- Holds the arc plates beside one break of a 160 A circuit breaker and lets the hot gas out. A 50 kA fault burns an arc here for a few milliseconds.
- Its space is 23.2 mm wide and 14.2 mm deep. It stands between a copper strap's ears and a lid, 37 mm apart, and keeps the ears down. Heights below count from the ears.
- Eight steel plates, each 19.2 mm wide, 12.4 mm deep and 1 mm thick, enter from the contact side. The lowest is centred 15.3 mm up, the rest follow at 2.6 mm pitch.
- The strap, 16 mm wide, crosses the outer side with its top 11.2 mm up, then bends down inside. The moving contact also swings into the middle.
- Gas leaves through the outer side, above the strap.
- The other end of the pole has the same space turned half round, and one piece must serve both.
- 600,000 a year.

An arc touches this piece, so its surface must not char into a conducting track. Melamine resists that and gives off gas that helps to cool the arc. It is compression moulded along the plate grooves, so the mould needs no slides.

- **Channel.** It is 16.8 mm wide and open at top and bottom, which passes the 16 mm strap and the moving contact.
- **Grooves.** They are 1.32 mm wide at the mouth and draft down to about 1.1 mm at the back, so the 1 mm plates slide in easily and end with little play. Each takes 1.4 mm of the 3.1 mm side wall.
- **Back wall.** 1.5 mm thick, it stops the plates from being blown out. It begins about 0.5 mm above the strap.
- **Gas.** Two windows of 6 × 21.6 mm give 259 mm². The eight plates end right behind them and cover 8 × 1 × 12 = 96 mm², which leaves the gas 163 mm². The 4 mm bar between them backs the plates in the middle.

The same piece, turned half round, fits the other end of the pole.

The part in CadQuery (millimetres):

```python
"""Chute holder. z = 0 lies 17 mm above the strap's ears; the outer side faces -y."""

import cadquery as cq

SIDES = (-1, 1)
FLOOR = 3
ROOF = 43
DRAFT = 0.5
AXIS = (3.5, (FLOOR + ROOF) / 2)
STRAP_T = 3
CHUTE_IN = 17.5
CHUTE_OUT = 31.5
PLATE_T = 1
PLATES = [-1.7 + 2.6 * i for i in range(8)]
FACING = "XZ"  # sketches across the poles: (x, z), with depth along -y

bottom, top, back = FLOOR + STRAP_T - AXIS[1], ROOF - AXIS[1], CHUTE_OUT - 1.5

# Body, narrowing from the outer face toward the chute
body = (
    cq.Workplane("ZX", origin=(0, -CHUTE_OUT, 0))
    .center((bottom + top) / 2, 0)
    .rect(top - bottom, 2 * 11.5)
    .extrude(CHUTE_OUT - CHUTE_IN, taper=DRAFT)
)

# Channel for the chute, open right through below the plates
inner = cq.Workplane(FACING).workplane(offset=CHUTE_IN)
channel = inner.rect(2 * 8.4, 2 * 30).extrude(back - CHUTE_IN, taper=DRAFT)
opening = (
    inner.center(0, (-30 - 5.2) / 2)
    .rect(2 * 8.4, 30 - 5.2)
    .extrude(CHUTE_OUT - CHUTE_IN, taper=DRAFT)
)

# Slots for the plates
slots = (
    inner.pushPoints([(0, z) for z in PLATES])
    .rect(2 * 9.8, 2 * (PLATE_T / 2 + 0.16))
    .extrude(back - CHUTE_IN, taper=DRAFT)
)

# Windows in the back wall
windows = (
    cq.Workplane(FACING)
    .workplane(offset=back)
    .pushPoints([(s * 5, (-3.6 + top - 2) / 2) for s in SIDES])
    .rect(6, top - 2 + 3.6)
    .extrude(CHUTE_OUT - back)
)

result = body.cut(channel).cut(opening).cut(slots).cut(windows)
```
